The uppermost length of a toy elephant's trunk, posed by hand. 3,000 a year.

Datum: the pivot of the next segment down; x forward, z up.

- Above, it is held by one M4 screw at z = 23 on the front of a flat tongue. The tongue is 24 mm wide, faces forward at x = 18 and ends at z = 18.8. The piece must not twist on it.
- Below, it carries the next segment, a channel 27.4 mm wide over its sides, with a 0.8 mm nylon washer on each side. An M4 screw runs across through everything and is drawn up for friction.
- That segment's front face is 15 mm ahead of the pivot and reaches 11 above it. It should be stopped after about 20° of swing either way.
- Load: 20 N at the trunk's end, about 40 mm ahead of the pivot.

The next segment has to nest inside, so this piece is a channel with its web in front. The segment and two washers need 29 mm; with 1.5 mm walls that makes 32 mm outside. 5052-H32 folds cleanly at that gauge. I laser-cut it, fold both sides and anodise it.

The web's inner face lies at x = 18, flat against the tongue. Between the bends it is flat for 26 mm, so the 24 mm tongue fits there with 1 mm to spare on each side. The bends alone don't keep the piece from twisting. If it ended 4.2 mm above the screw, only 8.4 mm of the tongue's length would lie against the web, and it could turn about 10° either way before a bend caught the tongue. So it reaches up to z = 29.7. At z = 30 the tongue's own sheet widens into a shoulder on each side, and the tops of the piece's sides lie 0.3 mm under these. At 16 mm from the middle, that gap lets the piece turn 1°. If it also hangs lower by the 0.2 mm that the screw has to spare in the two 4.2 mm holes, it turns 1.8°. Then a side stands against its shoulder, and the single screw needn't hold the twist by its grip.

The web also makes the stops. It ends 6 mm below the pivot: swung forward, the segment's front meets that lower rim, and swung back, the segment's top meets the web above. The sides spring slightly, which lets the pivot screw draw them onto the washers. They carry four holes at 7.5 mm pitch; the lowest is the pivot.

The part in CadQuery (millimetres):

```python
"""Trunk root. Its origin is the pivot of the middle segment."""

import cadquery as cq

HOLE = 4.2  # M4 screws and toy-brick pins
MARGIN = 4.2  # from the last hole to the edge
SHEET = 1.5
TRUNK_SCREW_DEEP, TRUNK_ROOT_L, TRUNK_PITCH = 17, 40, 7.5
TRUNK_ROOT = (32, 19.5, 29.7, 6, 0)  # its top lies 0.3 under the shoulders above the tongue, which keep it from twisting


def row(count, first, pitch):
    return [first + k * pitch for k in range(count)]


width, ahead, above, below, _ = TRUNK_ROOT
corner = (-MARGIN, 0, -below)

inside = (
    cq.Workplane("XY", origin=corner)
    .box(MARGIN + ahead - SHEET, width - 2 * SHEET, above + below, centered=(False, True, False))
    .edges("|Z and >X")
    .fillet(SHEET)
)
side_holes = (
    cq.Workplane("XZ")
    .pushPoints([(0, z) for z in row(4, 0, TRUNK_PITCH)])
    .circle(HOLE / 2)
    .extrude(width, both=True)
)
web_hole = (
    cq.Workplane("YZ")
    .center(0, TRUNK_ROOT_L - TRUNK_SCREW_DEEP)
    .circle(HOLE / 2)
    .extrude(ahead + SHEET)
)

result = (
    cq.Workplane("XY", origin=corner)
    .box(MARGIN + ahead, width, above + below, centered=(False, True, False))
    .edges("|Z and >X")
    .fillet(2 * SHEET)
    .edges("|Y and <X and >Z")
    .fillet(4)
    .edges("|Y and <X and <Z")
    .fillet(3)
    .cut(inside)
    .cut(side_holes)
    .cut(web_hole)
)
```
